Two shells hold the swinging wheel forks under a toy car, and this is the lower one. From the middle of their seam, each fork turns on an upright 5 mm pin, 3.8 mm long, 56 mm to either side, and its flat underside lies 5.8 mm below the seam. That underside has V-shaped notches with 55 degree flanks, 0.9 to 1.3 mm deep, from 4.6 mm off the pivot; in the straight and the swung-out position one points to the car's middle. The shell must click each fork into both, so that it lets go at 2 to 15 N on a wheel 42 mm from the pivot, and must bear up to 58 N sideways from each pin. The upper shell's 6 mm bosses reach 1 mm below the seam, 12 mm fore and aft and 19 mm to each side, for 2.9 x 9.5 mm screws. Its three loose magnets, 9 mm up, 26 mm aft and 27 mm to each side, must not drop. A plug's 0.7 mm barb hooks behind the front wall, 28 mm ahead. The ground is 29 mm below the seam, and 10 mm must stay free. Yearly quantity: 100,000.

The detent decides this part. A separate spring would add pieces, so I cut a tongue out of each ear's 2 mm wall and mould the shell in ABS. The tongue is 10 mm wide and 17.5 mm long, with a nose 7 mm from the pivot. It is preloaded by 0.5 mm and rides up another 0.6 mm, a strain of 1.5 x 2 x 1.1/17.5² = 1.1 %. That is safe for one click but needs a life test. The wheel's lever is 42/7 = 6 times longer; I expect release at about 4 N.

The slit weakens the ear that carries the pin, so it runs round the tongue's tip in arcs and ends in round holes. The nose's foot has a 1 mm radius, since a sharp corner there would be strained at every click.

Screw wells take the upper bosses in 1 mm recesses, which line the shells up, and three fingers reach up under the magnets. The shell is 12 mm deep and its two small feet add 2.2 mm, so 14.8 mm stays free below.

The model, in CadQuery:

```python
"""Carrier bottom. Drawn upside down. In each ear a springy tongue carries the nose that clicks into the fork."""

from math import radians, tan
import cadquery as cq

DRAFT = 1
PLAY = 0.3
MAGNET_D = 3.5
POCKET_D = MAGNET_D + 0.3
SEAM, DECK = 29, 41
HIGH = DECK - SEAM
SCREW_D = 2.9
CARRIER_L, CARRIER_W, WALL = 60, 62, 2
PIVOT_Y, PIVOT_D, PIVOT_L = 56, 5, 4
EAR, EAR_Z = 10, 6.2
EAR_PLAN = [(-19, 0), (-19, 36.5), (-EAR, 42), (-EAR, PIVOT_Y + 4.5), (-4.5, PIVOT_Y + EAR), (4.5, PIVOT_Y + EAR), (EAR, PIVOT_Y + 4.5), (EAR, 0)]
WEB_PLAN = [(-18.8, 31.3), (-13.2, 31.3), (-13.2, 35.5), (-7.8, 41.8), (-6.6, 40.7), (-11.6, 34.9), (-11.6, 31.3), (EAR - 0.2, 31.3)]
FLUTE_AT, FLUTE_W, FLUTE_DEPTH, FLUTE_FOOT = 23, 6, 0.9, 4
GRIP_Y = 35.5
FOOT_X = -10.5
SCREW_X, SCREW_Y, SCREW_SEAT = 12, 19, 3
SCREWS = [(x, y) for x in (-SCREW_X, SCREW_X) for y in (-SCREW_Y, SCREW_Y)]
TONGUE_W, TONGUE_L, SLIT, NOSE_L = 10, 17.5, 1.2, 2.8
TONGUE_CORNER, SLIT_END = 2, 1  # the slit runs round the tongue's tip in two arcs, and ends in round holes at its root
NOSE_FOOT = 1  # radius in which the nose runs into its tongue
DETENT_R, DETENT, DETENT_FLANK, PRELOAD = 7, 0.6, 55, 0.5  # presses with about 3 N, and lets go at about 4 N on the wheel
NOSE_TIP = 0.4
YOKE_H = 12
MAGNET_Z = HIGH - 1.1 - POCKET_D / 2
CARRIER_SEATS = [(a, WALL + 0.2 + POCKET_D / 2 - size / 2) for a, size in ((0, CARRIER_W), (90, CARRIER_L), (180, CARRIER_W))]


def both_sides(points):
    """An outline from its half on the side of +y."""
    return [(x, -y) for x, y in points if y] + [(x, y) for x, y in points if y][::-1]


def rounded(length, width, radius):
    return cq.Sketch().rect(length, width).vertices().fillet(radius)


def cones(points, z, bottom, top, height):
    """Upright cones that stand on the points at height z."""
    return cq.Workplane(origin=(0, 0, z)).pushPoints(points).eachpoint(cq.Solid.makeCone(bottom, top, height), True)


def ear_plan(inset):
    outline = cq.Wire.makePolygon(both_sides(EAR_PLAN), close=True)
    if inset:
        outline = outline.offset2D(-inset, "intersection")[0]
    return cq.Sketch().face(outline).vertices().fillet(3 - inset)


def flutes():
    """Upright grooves beside the carrier's front corners."""
    sides = cq.Workplane(origin=(-FLUTE_AT, 0, 0)).rarray(1, CARRIER_W, 1, 2).rect(FLUTE_W, 2 * FLUTE_DEPTH).extrude(FLUTE_FOOT, taper=DRAFT)
    front = cq.Workplane(origin=(-CARRIER_L / 2, 0, 0)).rarray(1, 2 * FLUTE_AT, 1, 2).rect(2 * FLUTE_DEPTH, FLUTE_W).extrude(FLUTE_FOOT, taper=DRAFT)
    return sides.union(front)


def carrier_half():
    """From the seam up: a hollow box with a hollow ear at each side, and a web under each ear."""
    ceiling = HIGH - WALL
    ears = cq.Workplane(origin=(0, 0, EAR_Z)).placeSketch(ear_plan(0)).extrude(HIGH - EAR_Z, taper=DRAFT)
    hollow = cq.Workplane(origin=(0, 0, EAR_Z)).placeSketch(ear_plan(WALL)).extrude(ceiling - EAR_Z, taper=DRAFT)
    half = (
        cq.Workplane()
        .placeSketch(rounded(CARRIER_L, CARRIER_W, 3))
        .extrude(HIGH, taper=DRAFT)
        .union(ears)
        .faces(">Z")
        .edges()
        .fillet(0.8)
        .cut(hollow)
    )

    web_top = cq.Wire.makePolygon(both_sides(WEB_PLAN), close=True)
    web_foot = web_top.offset2D(-ceiling * tan(radians(DRAFT / 2)), "intersection")[0]
    web = cq.Solid.makeLoft([web_foot, web_top.moved(cq.Location((0, 0, ceiling)))], True)
    cavity = cq.Workplane().placeSketch(rounded(CARRIER_L - 2 * WALL, CARRIER_W - 2 * WALL, 1)).extrude(ceiling, taper=DRAFT)
    half = half.union(cq.Workplane(obj=web)).cut(cavity)

    # a bulkhead between the front screws holds the plug's tip
    bulkhead = cq.Workplane(origin=(-SCREW_X, 0, ceiling)).rect(1.5, 2 * SCREW_Y - SCREW_D - 1).extrude(-ceiling, taper=DRAFT / 2)
    half = half.union(bulkhead)

    # sockets of the forks' pivots
    pivots = [(0, -PIVOT_Y), (0, PIVOT_Y)]
    half = half.union(cones(pivots, EAR_Z, PIVOT_D / 2 + 1.6, PIVOT_D / 2 + 1.7, ceiling - EAR_Z))
    half = half.cut(cones(pivots, EAR_Z, (PIVOT_D + PLAY) / 2 + 0.04, (PIVOT_D + PLAY) / 2, PIVOT_L + 0.1))

    notches = cq.Workplane(origin=(0, 0, EAR_Z)).rarray(1, 2 * (PIVOT_Y + EAR), 1, 2).rect(2, 1.4).extrude(2)
    return half.cut(notches)


def tongue_slit():
    """The slit that frees a detent's tongue, from its root toward +y."""
    length = TONGUE_L + NOSE_L / 2 - SLIT_END
    return (
        cq.Sketch()
        .push([(0, SLIT_END + (length + SLIT) / 2)])
        .rect(TONGUE_W + 2 * SLIT, length + SLIT)
        .reset()
        .vertices(">Y")
        .fillet(TONGUE_CORNER + SLIT)
        .reset()
        .push([(0, SLIT_END + length / 2)])
        .rect(TONGUE_W, length, mode="s")
        .reset()
        .vertices(">>Y[-2]")
        .fillet(TONGUE_CORNER)
        .reset()
        .push([(-TONGUE_W / 2 - SLIT_END, SLIT_END), (TONGUE_W / 2 + SLIT_END, SLIT_END)])
        .circle(SLIT_END)
        .reset()
        .clean()
    )


ceiling, tip = HIGH - WALL, PIVOT_Y - DETENT_R + NOSE_L / 2
point = YOKE_H - EAR_Z - DETENT - PRELOAD  # drawn into the notch by the preload, with the fork up against the upper ear

bottom = carrier_half().cut(flutes())

# screw wells
bottom = (
    bottom.union(cones(SCREWS, 0, SCREW_D + 1.6, SCREW_D + 1.9, ceiling))
    .cut(cq.Workplane().pushPoints(SCREWS).circle(SCREW_D + 0.2).extrude(1))
    .cut(cq.Workplane().pushPoints(SCREWS).circle(SCREW_D / 2 + 0.15).extrude(HIGH))
    .cut(cones(SCREWS, SCREW_SEAT, SCREW_D + 0.2, SCREW_D + 0.4, HIGH - SCREW_SEAT))
)

# fingers that reach up under the magnets
for angle, y in CARRIER_SEATS:
    finger = cq.Workplane(origin=(0, y - 0.4, ceiling)).rect(1.6, 4.4).extrude(-ceiling, taper=DRAFT / 2)
    fingertip = cq.Workplane(origin=(0, y, 0)).rect(1.4, 3).extrude(POCKET_D / 2 - MAGNET_Z, taper=DRAFT / 2)
    bottom = bottom.union(finger.union(fingertip).rotate((0, 0, 0), (0, 0, 1), angle))

nose_plan = both_sides([(point, NOSE_TIP / 2), (EAR_Z + 0.3, NOSE_TIP / 2 + (EAR_Z + 0.3 - point) / tan(radians(DETENT_FLANK))), (ceiling, 2)])
nose = cq.Workplane("XZ", origin=(0, tip, 0)).polyline([(y, x) for x, y in nose_plan]).close().extrude(NOSE_L)
bottom = (
    bottom.union(nose)
    .union(nose.rotate((0, 0, 0), (0, 0, 1), 180))
    .edges()
    .filter(
        lambda e: abs(e.Center().z - ceiling) < 0.01
        and abs(e.Center().x) < 2.1
        and tip - NOSE_L - 0.1 < abs(e.Center().y) < tip - NOSE_L / 4
    )
    .fillet(NOSE_FOOT)
)

slit = cq.Workplane(origin=(0, PIVOT_Y - DETENT_R - TONGUE_L, HIGH)).placeSketch(tongue_slit()).extrude(-WALL)
bottom = bottom.cut(slit).cut(slit.rotate((0, 0, 0), (0, 0, 1), 180))

feet = cq.Workplane(origin=(FOOT_X, 0, HIGH)).rarray(1, 2 * GRIP_Y, 1, 2).rect(5, 5).rect(2.4, 2.4).extrude(2.2)
result = bottom.union(feet)
```
